- The last lay shaft in a forklift's drive axle. It takes torque from a gear wheel and passes it to the ring gear on the differential.
- Datum: inner face of the gear case's left floor; the right floor's is at 112 mm.
- Bearings: two 6308 (40 × 90 × 23 mm), outward from each floor face.
- Ring gear: 71 teeth, module 4, 20°, from 10 to 65 mm; centre distance 176 mm.
- Driving wheel: 56 teeth, module 3, from 68 to 104 mm, bore 46 H6 with a keyway for a 14 × 9 mm key.
- Torque: 323 N m rated, 1,000 N m peak, both ways.
- Splashed with gear oil.
- Yearly need: 60.

A centre distance of 176 mm at module 4 leaves 88 teeth in all, so the pinion has 17. Its root circle is only 58 mm, too small for a separate gear on a sound shaft, so I cut the teeth into the shaft itself. They run from 8 to 68 mm and overlap the ring gear at both sides. At peak the tooth force is 1,000 / 0.034 = 29 kN, about 440 MPa at the root. That calls for 16MnCr5, turned, hobbed, case-hardened and ground on its seats.

The wheel goes on from the right, over the smaller bearing seat, up to the pinion's end. A key alone would be pressed at nearly 700 MPa, since only 18 mm of it is straight. I make the seat 46.08 mm and shrink the wheel on. The grip carries the torque, and the key is a safeguard.

The 40 mm journals end 1 mm inside the bearings' outer faces.

The part in CadQuery (millimetres):

```python
"""Final gear shaft."""

import math
import cadquery as cq

CASE_FLOORS = (0, 112)
STAGES = {"final": (4, 17, 71), "middle": (3, 20, 56), "first": (3, 21, 44)}  # module, pinion, wheel
BACKLASH = 0.2
GEAR_SEAT = 46
GEAR_GRIP = 0.08
FINAL_PINION_Z = (8, 68)
MIDDLE_WHEEL_Z = (68, 104)
LAY_BALL = (40, 90, 23)


def polar(radius, angle):
    return cq.Vector(radius * math.cos(math.radians(angle)), radius * math.sin(math.radians(angle)), 0)


def teeth(module, count, backlash=BACKLASH, tip=1.0, root=1.25):
    """Involute teeth of 20 degrees, the first on the x axis."""
    pitch = module * count / 2
    base, outside, inside = pitch * math.cos(math.radians(20)), pitch + tip * module, pitch - root * module
    blend = module / 2

    def involute(r):
        pressure = math.acos(min(base / r, 1))
        return math.degrees(math.tan(pressure) - pressure)

    def half(r):
        return math.degrees((math.pi * module / 2 - backlash) / (2 * pitch)) + involute(pitch) - involute(r)

    foot = half(base) + math.degrees(blend / inside)
    radii = [base + (outside - base) * (k / 4) ** 1.5 for k in range(5)]
    edges = []
    for k in range(count):
        angle = 360 * k / count
        for s in (-1, 1):
            flank = angle + s * half(base)
            edges.append(cq.Edge.makeSpline([polar(r, angle + s * half(r)) for r in radii]))
            edges.append(cq.Edge.makeLine(polar(inside + blend, flank), polar(base, flank)))
            edges.append(cq.Edge.makeTangentArc(polar(inside + blend, flank), polar(-1, flank), polar(inside, angle + s * foot)))
        edges.append(cq.Edge.makeThreePointArc(*(polar(outside, angle + s * half(outside)) for s in (-1, 0, 1))))
        edges.append(cq.Edge.makeThreePointArc(*(polar(inside, angle + a) for a in (foot, 180 / count, 360 / count - foot))))
    return cq.Wire.assembleEdges(edges)


def toothed(module, count, span, backlash=BACKLASH):
    return (
        cq.Workplane("XY")
        .add(teeth(module, count, backlash))
        .toPending()
        .extrude(span[1] - span[0])
        .translate((0, 0, span[0]))
    )


def key_seat(middle, diameter, width, depth, length):
    return (
        cq.Workplane("YZ", origin=(diameter / 2 - depth, 0, middle))
        .slot2D(length, width, 90)
        .extrude(depth + 1)
    )


(low, high), journal = CASE_FLOORS, LAY_BALL[0]
journal_length = LAY_BALL[2] - 1

shaft = (
    cq.Workplane("XY", origin=(0, 0, low - journal_length))
    .circle(journal / 2)
    .extrude(journal_length)
    .faces(">Z")
    .workplane()
    .circle(50 / 2)
    .extrude(FINAL_PINION_Z[1] - low)
    .faces(">Z")
    .workplane()
    .circle((GEAR_SEAT + GEAR_GRIP) / 2)
    .extrude(high - FINAL_PINION_Z[1])
    .faces(">Z")
    .workplane()
    .circle(journal / 2)
    .extrude(journal_length)
    .faces("<Z or >Z")
    .edges()
    .chamfer(1.0)
)
shaft = shaft.union(toothed(*STAGES["final"][:2], FINAL_PINION_Z))
shaft = shaft.cut(key_seat(sum(MIDDLE_WHEEL_Z) / 2 + 2, GEAR_SEAT, 14, 5.5, 32))

result = shaft
```
